We need the floor of one actuator cage in a flapping microdrone, 20 a year. Take the plate's centre as datum, x along the actuator, y across.

At each end stands a column of 0.16 mm sheet. Its web is at x = ±5.6, with two 0.25 mm tabs at y = ±0.325. Its two posts are at y = ±0.80, with 0.45 mm tabs centred on x = ±6.04. Cross struts of 0.16 mm sheet pass at x = ±4.9 and grip the plate between claws 2.0 mm apart. At x = 0 a 0.22 mm thread ties down the actuator's waist and must not slip along x; it comes through at y = ±1.46.

The actuator is 4.2 mm across, with its axis 2.75 mm from your inner face. Its ends carry 600 V, 0.5 mm away. Each column pulls outward with 0.18 N at 400 Hz, along y = 0.47. Every milligram counts.

With 600 V half a millimetre away the plate should insulate, so it is 0.16 mm phenolic, cut flat by laser.

The pull is small, so two bays 0.95 mm wide are cut out of the middle. Two rails 0.675 mm wide remain, joined by a 1.2 mm tie. Notches leave 1.9 mm between them for the struts' claws, and there each rail is 0.475 mm wide, with its middle at y = ±0.7125. The pull runs along y = 0.47, so the nearer rail takes most of it: 0.18 × (0.7125 + 0.47) / 1.425 = 0.15 N, and 0.15 / (0.475 × 0.16) = 2.0 MPa, which is still little for phenolic.

The ends widen to 3.3 mm lobes, which hold the slots for web and posts. All slots are 0.2 mm wide, which leaves 0.04 mm for sheet tolerance and glue. The tie carries a fork at each side, 3.5 mm over both, with a gap 0.25 mm wide and 0.4 mm deep that holds the thread at x = 0. The bays' corners have a 0.25 mm radius, and the sharp inside corners 0.05 mm. Each lobe also has a small open notch in its tip.

The part in FreeCAD (millimetres):

```python
"""Plain plate."""

import math

import FreeCAD as App
import Part
from FreeCAD import Vector

SHEET = 0.16  # cages, struts, caps, connectors and crank arms
SKIN = 0.05  # skins of the flexure laminates, and the wing frames
BOND = 0.01  # every lap's adhesive, as pressed
LINK_FILM = 0.025
PITCH_FILM = 0.0127
PLAY = 0.04  # a slot takes sheet that is 0.025 over size, and glue
SLOT = SHEET + PLAY
BEAM_R = 0.05  # inside corners as the laser leaves them
WEB_X = 5.6
LINK_STACK = LINK_FILM + 2 * (BOND + SKIN)
HINGE_STACK = PITCH_FILM + 2 * (BOND + SKIN)
LEVER = LINK_STACK + HINGE_STACK + SHEET + 3 * BOND  # 0.47, which tunes roll, films and wing to the beat
LAP_Y = (LINK_STACK + SHEET) / 2 + BOND  # from a strip's middle to that of a sheet glued on it
POST_Y = LEVER + LAP_Y + SHEET + BOND
POST_TAB, POST_TAB_X = 0.45, 0.44
END_TAB, END_TAB_PITCH = 0.25, 0.65
RAILS_WIDTH, BAY_WIDTH = 2.3, 0.95
BAY_START, BAY_END, BAY_R = 0.6, 5.05, 0.25
LOBE_WIDTH, LOBE_IN, LOBE_OUT, LOBE_R = 3.3, -0.3, 1.15, 0.2  # from the web
LOBE_SHOULDER = (0.8, 1.2)
FORK_WIDTH, FORK_SPAN, FORK_GAP, FORK_DEPTH = 0.65, 3.5, 0.25, 0.4
NOTCH_Y, NOTCH_DEPTH = -0.35, 0.3  # open slot in each lobe's tip
STRUT_X = 4.9
SEAT_WIDTH = 1.9


def block(x, y, length, width):
    """Cutter for a rectangle centred on x, y."""
    return Part.makeBox(length, width, SHEET, Vector(x - length / 2, y - width / 2, 0))


def slot(x, y, centers, width=SLOT, angle=0):
    """Cutter for a round-ended slot, sized between the centres of its ends."""
    a, r = centers / 2, width / 2
    wire = Part.Wire([
        Part.LineSegment(Vector(-a, -r, 0), Vector(a, -r, 0)).toShape(),
        Part.Arc(Vector(a, -r, 0), Vector(a + r, 0, 0), Vector(a, r, 0)).toShape(),
        Part.LineSegment(Vector(a, r, 0), Vector(-a, r, 0)).toShape(),
        Part.Arc(Vector(-a, r, 0), Vector(-a - r, 0, 0), Vector(-a, -r, 0)).toShape(),
    ])
    cutter = Part.Face(wire).extrude(Vector(0, 0, SHEET))
    cutter.rotate(Vector(0, 0, 0), Vector(0, 0, 1), angle)
    cutter.translate(Vector(x, y, 0))
    return cutter


tip = Vector(WEB_X + LOBE_OUT, 0, 0)
shoulder = Vector(WEB_X + LOBE_SHOULDER[0], LOBE_SHOULDER[1], 0)
crest = Vector(WEB_X, LOBE_WIDTH / 2, 0)
neck = Vector(WEB_X + LOBE_IN, RAILS_WIDTH / 2, 0)

# rounded inner corner of the lobe
round_start = Vector(neck.x, crest.y - LOBE_R, 0)
round_end = Vector(neck.x + LOBE_R, crest.y, 0)
round_mid = Vector(round_end.x - LOBE_R * math.sqrt(0.5), round_start.y + LOBE_R * math.sqrt(0.5), 0)

# arc that leaves the crest along x and ends at the shoulder
run, drop = shoulder.x - crest.x, crest.y - shoulder.y
crest_r = (run**2 + drop**2) / (2 * drop)
half_sweep = math.atan2(drop, run)
crest_mid = crest + Vector(crest_r * math.sin(half_sweep), -crest_r * (1 - math.cos(half_sweep)), 0)

upper = [
    Part.LineSegment(Vector(0, RAILS_WIDTH / 2, 0), neck).toShape(),
    Part.LineSegment(neck, round_start).toShape(),
    Part.Arc(round_start, round_mid, round_end).toShape(),
    Part.LineSegment(round_end, crest).toShape(),
    Part.Arc(crest, crest_mid, shoulder).toShape(),
]
lower = [edge.mirror(Vector(0, 0, 0), Vector(0, 1, 0)) for edge in reversed(upper)]
lobe_end = Part.Arc(shoulder, tip, Vector(shoulder.x, -shoulder.y, 0)).toShape()
middle = Part.LineSegment(Vector(0, -RAILS_WIDTH / 2, 0), Vector(0, RAILS_WIDTH / 2, 0)).toShape()
outline = Part.Wire(upper + [lobe_end] + lower + [middle])
half = Part.Face(outline).extrude(Vector(0, 0, SHEET))

fork = block(0, 0, FORK_WIDTH, FORK_SPAN)
plate = half.fuse([half.mirror(Vector(0, 0, 0), Vector(1, 0, 0)), fork]).removeSplitter()

cutters = []
for side in (-1, 1):
    cutters.append(slot(0, side * FORK_SPAN / 2, 2 * FORK_DEPTH - FORK_GAP, FORK_GAP, 90))
for end in (-1, 1):
    bay = block(end * (BAY_START + BAY_END) / 2, 0, BAY_END - BAY_START, BAY_WIDTH)
    cutters.append(bay.makeFillet(BAY_R, [e for e in bay.Edges if e.BoundBox.ZLength > SHEET / 2]))
    for side in (-1, 1):
        cutters += [
            block(end * STRUT_X, side * SEAT_WIDTH, SLOT, SEAT_WIDTH),
            slot(end * WEB_X, side * END_TAB_PITCH / 2, END_TAB, angle=90),
            slot(end * (WEB_X + POST_TAB_X), side * POST_Y, POST_TAB),
        ]
    cutters.append(slot(end * (WEB_X + LOBE_OUT), NOTCH_Y, 2 * NOTCH_DEPTH - SLOT))
plate = plate.cut(cutters)

# inside corners at the fork, the strut seats and the lobes' necks
corners = [
    Vector(FORK_WIDTH / 2, RAILS_WIDTH / 2, SHEET / 2),
    Vector(STRUT_X - SLOT / 2, SEAT_WIDTH / 2, SHEET / 2),
    Vector(STRUT_X + SLOT / 2, SEAT_WIDTH / 2, SHEET / 2),
    Vector(neck.x, neck.y, SHEET / 2),
]
inside_corners = []
for edge in plate.Edges:
    center = edge.CenterOfMass
    spot = Vector(abs(center.x), abs(center.y), center.z)
    if any((spot - corner).Length < BOND for corner in corners):
        inside_corners.append(edge)

result = plate.makeFillet(BEAM_R, inside_corners)
Part.show(result)
```
